We need a part to hold a coupling hub on the end of a drive axle. An M8 x 20 cap screw, head 13 mm across and 8 high, goes through it into the axle and pulls with up to 8 kN. Take the hub's end face as datum. The hub has a 20 mm bore with two keyways, 6 mm wide and 2.8 deep, and the axle's end lies 1 mm inside it, tapped 17 deep. The part must press on the hub and never reach the axle. Around it sits the coupling's rubber spider, with a 27 mm bore. The gearhead's shaft ends 18.5 mm out from the datum, and the screw's head has to fit in that space too. Everything here turns together at 75 rpm in a closed, damp housing. The yearly need is four, two for each robot.

A plain ring does it: 26 mm outside, to go inside the 27 mm spider, with a 9 mm hole for the screw. It overlaps the hub's 20 mm bore by 3 mm between the keyways.

Thickness is the only size to work out. The head presses at a mean radius of 5.5 mm and the hub supports at about 11.5, so the moment across the ring is 8,000 × 6 / π = 15,300 N mm. At 5 mm thick the section is 17 × 25 / 6 = 71 mm³, and the stress 216 MPa. That is about the yield of 303 stainless, so the screw mustn't be pulled harder. At 4 mm it would be 337 MPa and the ring would dish.

With the head, it takes 13 of the 18.5 mm, and 14 mm of screw stays in the axle's thread. It is turned from stainless bar, parted off and faced, and needs no coating in the damp.

The part in FreeCAD (millimetres):

```python
"""Axle cap."""

import FreeCAD as App
import Part
from FreeCAD import Vector

CLEAR = {3: 3.4, 4: 4.5, 5: 5.5, 6: 6.6, 8: 9}  # clearance holes, ISO 273 medium
COLLAR_D = 26
AXLE_CAP_T = 5


def ring(inner, outer, z0, z1):
    base = Vector(0, 0, z0)
    return Part.makeCylinder(outer / 2, z1 - z0, base).cut(Part.makeCylinder(inner / 2, z1 - z0, base))


AXLE_CAP = (CLEAR[8], COLLAR_D, AXLE_CAP_T)  # bore, outside, length

result = ring(*AXLE_CAP[:2], 0, AXLE_CAP[2])
Part.show(result)
```
